- Turns a flat solar panel into a lid that stays put on a robot's spine and comes off by hand.
- The panel's back, 66 x 37 mm, lies on two parallel 2 mm rods with centres 37 mm apart. The clip sits under it, between the rods; the panel can't be drilled.
- Lengthwise stop, 25 mm from the panel's waist end: on one panel a 1.6 mm cross rod touching the rods from below; on the other, 1.5 mm plates under the rods, reaching 2.2 mm inward from the rods' inner faces. One design must suit both.
- Fingers can reach in only at the waist end.
- Keep free: two 4 mm solder pads, 12 mm either side of the centreline and 7 mm from the waist end.
- Room below the panel's back: 8 mm.
- Opened a few times a year, in warm sun.
- 20 clips a year; no money for tooling.

Twenty a year with no tooling rules out a mould, so the clip is printed in PA12 powder. It lies flat in the build, and its arms bend along the layers.

Two notches, 2.0 mm wide, straddle either stop and fix the lid lengthwise. Their mouths are chamfered 1.5 mm to lead in. The body is bonded to the panel and is 34.4 mm wide, with 0.3 mm of play to each rod.

Four arms snap under the rods, each 18 mm long and tapering from 1.8 to 1.0 mm. A catch reaches 1.2 mm past the rod's inner face. Bending the arm that far strains its root by at most 1.5 x 1.8 x 1.2 / 16.5² = 1.2%, which PA12 bears repeatedly.

The two catches at the waist are square and hold until their arms are pinched. The far pair can't be reached, so their upper faces slope at 45° and ride out when the lid is pulled.

The arms run beside the solder pads, and the whole is 5.5 mm deep.

CAD program (build123d, mm):

```python
"""Panel clip. Bonded under a spine panel, with its -y end at the waist. Two notches place it lengthwise, and four arms snap beneath the rails.

The catches at the waist are square, and let go when their arms are pinched; the far ones pull out.
The origin lies on the panel's back, on its centreline and in the middle of the notches, 25 mm from the panel's waist end."""

import math
from build123d import *

MAIN_D = 2.0
RAIL_X = 18.5
CLIP_T, CLIP_H, CLIP_PLAY, CLIP_LEAD = 1.6, 5.5, 0.3, 1.5
NOTCH_W, ROOT_W, ROOT_L, FAR_ROOT_Y = 2.0, 4.5, 4.0, 17.0
ARM_L, ARM_ROOT_T, ARM_TIP_T, ARM_GAP = 18.0, 1.8, 1.0, 0.5
BARB = 1.2
BARB_W = 3.0
BARB_LAND = 0.4
SIDES = (1, -1)
CLIP_X = RAIL_X - MAIN_D / 2 - CLIP_PLAY


def mirrored(right):
    """A whole outline from its right half."""
    return right + [(-x, y) for x, y in reversed(right)]


tip_x, near_y = CLIP_X + CLIP_PLAY + BARB, -(NOTCH_W + ROOT_L) / 2
ramp = RAIL_X - MAIN_D / 2 * (1 + math.sqrt(2))  # x + z on a far catch, which meets the rail at 45 degrees
square = [(tip_x, -MAIN_D - BARB_LAND), (tip_x, -MAIN_D), (CLIP_X, -MAIN_D)]
sloped = [(tip_x, ramp - tip_x - BARB_LAND), (tip_x, ramp - tip_x), (CLIP_X, ramp - CLIP_X)]
with BuildPart() as clip:
    with BuildSketch():  # two roots and a guide on each side
        with Locations(*[(side * (CLIP_X - ROOT_W / 2), y) for side in SIDES for y in (near_y, -near_y, FAR_ROOT_Y)]):
            Rectangle(ROOT_W, ROOT_L)
    extrude(amount=-CLIP_H)
    feet = clip.edges().group_by(Axis.Z)[0]
    chamfer([e for e in feet if abs(e.center().Y) < NOTCH_W], CLIP_LEAD)
    with BuildSketch():  # the face that is bonded
        with Locations(*mirrored([(CLIP_X - ROOT_W / 2, FAR_ROOT_Y / 2)])):
            Rectangle(ROOT_W, FAR_ROOT_Y)
        Rectangle(2 * CLIP_X, NOTCH_W + 2 * ROOT_L)
        with Locations((0, FAR_ROOT_Y)):
            Rectangle(2 * CLIP_X, ROOT_L)
    extrude(amount=-CLIP_T)
    for way, middle, catch in ((-1, near_y, square), (1, FAR_ROOT_Y, sloped)):
        root, tip = middle + way * ROOT_L / 2, middle + way * (ROOT_L / 2 + ARM_L)
        with BuildSketch(Plane.XY.offset(-CLIP_H)):
            Polygon((CLIP_X - ARM_ROOT_T, root), (CLIP_X, root), (CLIP_X, tip), (CLIP_X - ARM_TIP_T, tip), align=None)
            mirror(about=Plane.YZ)
        extrude(amount=CLIP_H - ARM_GAP, dir=(0, 0, 1))
        with BuildSketch(Plane.XZ.offset(way * BARB_W / 2 - tip)):
            Polygon((CLIP_X, -CLIP_H), *catch, align=None)
            mirror(about=Plane.YZ)
        extrude(amount=BARB_W / 2, both=True)

result = clip.part
```
